This is the outermost belt of a small snow vehicle's track, one along each edge. It ties the ends of 54 metal cleats together and must keep their spacing.

The loop is 768.7 mm long on its pitch line, with cleats every 14.235 mm. Each cleat is 5 mm wide and held by a 1.6 mm rivet, 46 mm from the track's middle. The rivet grips 3.1 mm, of which cleat and backing plate take 1.6. The track ends at 49 mm, and the next belt's edge is at 25. The loop turns round a sprocket of 22.7 mm pitch radius. The track must open between two cleats, where a separate strap bridges the joint; M1.6 screws hold these two cleats in place of rivets. The belt's share of the peak pull is 18 N. Snow, water and frost. 100 a year.

Spacing matters more than strength here, so the pull must go through a fibre and not through rubber. I use conveyor belting 1.5 mm thick, with one polyester ply between equal EPDM covers. The ply then lies in the middle, on the pitch line, and bending round the sprocket does not stretch it.

The belt is 6 mm wide, which centres it on the rivets and ends flush with the track. At 6 N/mm for 1% stretch its stiffness is 3,600 N, so 18 N lengthens each pitch by 0.5%, or 0.07 mm. Beside a 1.7 mm rivet hole 4.3 mm of ply remain; at 100 N/mm that is 430 N.

It is laser-cut flat along the warp, with all 54 holes in the same pass, so the spacing comes from the machine. The ends stop 0.4 mm apart, midway between two cleats, where the strap takes over.

The model, in CadQuery:

```python
"""Belt, bent as it runs round the wheels. X points forward and Z up, from the ground under the middle wheel; y = 0 is the belt's own middle, 46 mm from the track's."""

import math
import cadquery as cq

WHEEL_PITCH = 62
TYRE_D = 52
WHEEL_XS = tuple(WHEEL_PITCH * k for k in (2, 1, 0, -1, -2))
CLEATS = 54
CLEAT_PITCH = 14.25
TALL_CLEAT = 4
BELT_T = 1.5
BELT_W = 6
RIVET_HOLE = 1.7
SEAM_GAP = 0.4
AXLE_Z = TALL_CLEAT + BELT_T + TYRE_D / 2
SPROCKET_X = -182
SPROCKET_Z = 40
SPROCKET_TEETH = 10
PITCH_R = SPROCKET_TEETH * CLEAT_PITCH / math.tau


def polar(centre, r, degrees):
    return cq.Vector(centre[0] + r * math.cos(math.radians(degrees)), 0, centre[1] + r * math.sin(math.radians(degrees)))


def loop(circles, grow=0):
    """The taut line round circles (x, z, radius) that are listed anticlockwise."""
    normals, edges = [], []
    for (u, v, r), (u2, v2, r2) in zip(circles, circles[1:] + circles[:1]):
        normals.append(math.degrees(math.atan2(v2 - v, u2 - u) - math.acos((r - r2) / math.hypot(u2 - u, v2 - v))))
    for k, (c, following) in enumerate(zip(circles, circles[1:] + circles[:1])):
        a = normals[k - 1]
        b = a + (normals[k] - a) % 360
        edges.append(cq.Edge.makeThreePointArc(*(polar(c, c[2] + grow, angle) for angle in (a, (a + b) / 2, b))))
        edges.append(cq.Edge.makeLine(polar(c, c[2] + grow, b), polar(following, following[2] + grow, b)))
    return edges


TRACK_WHEELS = [(WHEEL_XS[0], AXLE_Z, (TYRE_D + BELT_T) / 2), (SPROCKET_X, SPROCKET_Z, PITCH_R), (WHEEL_XS[-1], AXLE_Z, (TYRE_D + BELT_T) / 2)]


def track_stations():
    """Where the cleats sit on the belts' middle line: x along the track, z outward."""
    edges, places = loop(TRACK_WHEELS), []
    lengths = [e.Length() for e in edges]
    length, on_sprocket = sum(lengths), edges[2].positionAt(0)
    first = lengths[0] + lengths[1] + PITCH_R * math.atan2(on_sprocket.z - SPROCKET_Z, SPROCKET_X - on_sprocket.x) + CLEAT_PITCH / 2  # a tooth points straight back
    for k in range(CLEATS):
        s, i = (first + k * length / CLEATS) % length, 0
        while s > lengths[i]:
            s, i = s - lengths[i], i + 1
        p, t = edges[i].positionAt(s / lengths[i]), edges[i].tangentAt(s / lengths[i])
        places.append(cq.Plane(origin=(p.x, 0, p.z), xDir=(-t.x, 0, -t.z), normal=(t.z, 0, -t.x)))
    return places


def slot_stations():
    stations = track_stations()
    return [cq.Plane(origin=(a.origin + b.origin) * 0.5, xDir=a.xDir + b.xDir, normal=a.zDir + b.zDir) for a, b in zip(stations, stations[1:] + stations[:1])]


def lock_stations():
    """The numbers of the two lock cleats, which lie between two wheels in the lower run."""
    return [k for k, plane in enumerate(track_stations()) if plane.zDir.z < -0.999 and abs(plane.origin.x - WHEEL_PITCH / 2) < CLEAT_PITCH]


def seam_station():
    return slot_stations()[lock_stations()[0]]


def belt_ring(width):
    outlines = [cq.Wire.assembleEdges(loop(TRACK_WHEELS, grow)) for grow in (BELT_T / 2, -BELT_T / 2)]
    ring = cq.Workplane("XZ").newObject(outlines).toPending().extrude(width).translate((0, width / 2, 0))
    return ring.cut(cq.Workplane(seam_station()).box(SEAM_GAP, width, 2 * BELT_T))


rivet_holes = (
    cq.Workplane("XY")
    .pushPoints([cq.Location(plane) for plane in track_stations()])
    .cylinder(2 * BELT_T, RIVET_HOLE / 2, combine=False)
)

result = belt_ring(BELT_W).cut(rivet_holes)
```
